Robot fingers need a soft, grippy face at the tip. Yours covers the palm half of a metal fingertip and must hold a smooth object of 1.2 kg. It sees 12 N in normal use and at most 30 N in a closed grip.

Measured from the end joint, the fingertip's flat seat starts at 7.4 mm and lies in the plane of the finger's axis. The metal back half is round: 6.6 mm radius at the start, curving in along an arc of 30 mm radius from 7.8 to 12 mm, then tapering straight at 8° a side to a nose of 4.3 mm radius round a flat 1.8 mm across, which ends at 23.8 mm. The finished finger must reach 24 mm.

A key stands on the seat, 3 mm wide, 7 mm long with round ends and 2.5 mm high, centred 14.4 mm from the joint. Expect dry rooms, with some oil from handled parts. Yearly need: 600.

Oil on handled parts points to NBR. It is pressed in a mould, a small tool that 600 pads a year can carry, and one that forms the fine grooves directly.

The pad is half of a round fingertip, so it continues the metal back. It stands 0.2 mm proud of the metal all round: the rubber touches first, and the finger reaches its full 24 mm. At the base it is 6.8 mm thick, enough to give under a grip.

Four grooves, 0.5 mm wide and 0.3 mm deep, cross the gripping face at a pitch of 2.5 mm. They give edges that hold on smooth objects.

The flat back is bonded to the seat. A pocket 3.1 mm wide and 2.6 mm deep takes the key with 0.05 mm a side. The key locates the pad while the glue sets and then shares the pull along the finger. With some 160 mm² of bond, 12 N is only 0.08 MPa.

CAD program (CadQuery, mm):

```python
"""Long fingertip pad."""

import math
import cadquery as cq


def polar(radius, angle, about=(0, 0)):
    return about[0] + radius * math.cos(math.radians(angle)), about[1] + radius * math.sin(math.radians(angle))


LENGTHS = {"Short": (39, 20, 22), "Medium": (42, 22, 24), "Long": (47, 24, 24)}  # first, middle and end segment
FIRST_W = 15
TIP_R, TIP_NOSE_R, TIP_FLAT_R, TIP_FLANK_R = 6.6, 4.3, 0.9, 30
PAD_START, PAD_PROUD = 7.4, 0.2
GRIP_GROOVES, GRIP_PITCH, GRIP_W, GRIP_DEPTH = 4, 2.5, 0.5, 0.3
KEY_W, KEY_ENDS, KEY_H = 3, (12.4, 16.4), 2.5


def tip_outline(length, proud=0):
    """Half the turned fingertip, as (radius, z); with the pad's proud it reaches the full length."""
    base = PAD_START + 0.05
    flank = (TIP_R - TIP_FLANK_R, PAD_START + 0.4)
    nose = (TIP_FLAT_R, length - PAD_PROUD - TIP_NOSE_R)
    flank_r, nose_r = TIP_FLANK_R + proud, TIP_NOSE_R + proud
    dx, dz = nose[0] - flank[0], nose[1] - flank[1]
    # direction from both centres to the straight that joins flank and nose
    lean = math.degrees(math.atan2(dz, dx) + math.asin((flank_r - nose_r) / math.hypot(dx, dz))) - 90
    return (
        cq.Workplane("XZ")
        .moveTo(0, base)
        .lineTo(TIP_R + proud, base)
        .lineTo(*polar(flank_r, 0, flank))
        .threePointArc(polar(flank_r, lean / 2, flank), polar(flank_r, lean, flank))
        .lineTo(*polar(nose_r, lean, nose))
        .threePointArc(polar(nose_r, (lean + 90) / 2, nose), polar(nose_r, 90, nose))
        .lineTo(0, length - PAD_PROUD + proud)
        .close()
    )


def tip_key(play=0):
    width = KEY_W + 2 * play
    return (
        cq.Workplane("XZ")
        .center(0, sum(KEY_ENDS) / 2)
        .slot2D(KEY_ENDS[1] - KEY_ENDS[0] + width, width, 90)
    )


length = LENGTHS["Long"][2]

grooves = (
    cq.Workplane("XY")
    .pushPoints([(0, 0, PAD_START + (k + 1) * GRIP_PITCH) for k in range(GRIP_GROOVES)])
    .cylinder(GRIP_W, FIRST_W)
)
core = tip_outline(length, PAD_PROUD - GRIP_DEPTH).revolve(180, (0, 0, 0), (0, -1, 0))  # floor of the grooves

result = (
    tip_outline(length, PAD_PROUD)
    .revolve(180, (0, 0, 0), (0, -1, 0))
    .cut(grooves)
    .union(core)
    .cut(tip_key(0.05).extrude(KEY_H + 0.1))
)
```
